Two small lenses look like the eyes of a toy drone, and a lamp shines through each.

- Each is glued from the front into a round bore, 5.07 mm at its tight rear end and 5.13 mm at the front. The bore's sleeve is 3.8 mm long, measured back from the face of the nose.
- A standard 3 mm LED goes in from behind. Its body stands 4.2 mm out of a flange 3.8 mm across, and the flange must seat squarely so that the lamp can be glued.
- The lens should look dark with the lamp off and glow with it on.
- It may stand a little proud of the face, and will be knocked there.
- We use 600,000 a year.

A lens that looks dark but passes light, and gets knocked, suggests smoked polycarbonate: it is clear under its tint and much tougher than acrylic. It is a plain turned shape, so the mould opens along its axis.

The outside is 5.0 mm across, an easy glue fit in the bore. The lens is 4.8 mm long, so it comes 1 mm out of the back of the sleeve, where the LED's flange seats on its end ring. The bore for the lamp is 3.06 mm, which leaves a wall of almost 1 mm. It stops 0.5 mm behind the face. The LED's tip then ends just short of the bottom, so the flange touches first and sets the lamp square.

The front is a dome 0.9 mm high, which makes 1.4 mm of tinted plastic in the middle. The gate is at the open end, clear of the seat and out of sight.

The model, in CadQuery:

```python
"""Eye. A smoked lens over a 3 mm lamp; its face stands on z = 0."""

import math

import cadquery as cq

EYE_D = 5
EYE_L = 4.8
EYE_DOME = 0.9
LAMP_D = 3

bore = LAMP_D / 2 + 0.03
dome_r = ((EYE_D / 2) ** 2 + EYE_DOME**2) / (2 * EYE_DOME)
dome_mid = (EYE_D / 4, EYE_DOME - dome_r + math.sqrt(dome_r**2 - (EYE_D / 4) ** 2))

eye = (
    cq.Workplane("XZ")
    .moveTo(EYE_D / 2, 0)
    .lineTo(EYE_D / 2, -EYE_L)
    .lineTo(bore, -EYE_L)
    .lineTo(bore, -0.5)
    .lineTo(0, -0.5)
    .lineTo(0, EYE_DOME)
    .threePointArc(dome_mid, (EYE_D / 2, 0))
    .close()
    .revolve(360, (0, 0, 0), (0, 1, 0))
)

result = eye
```
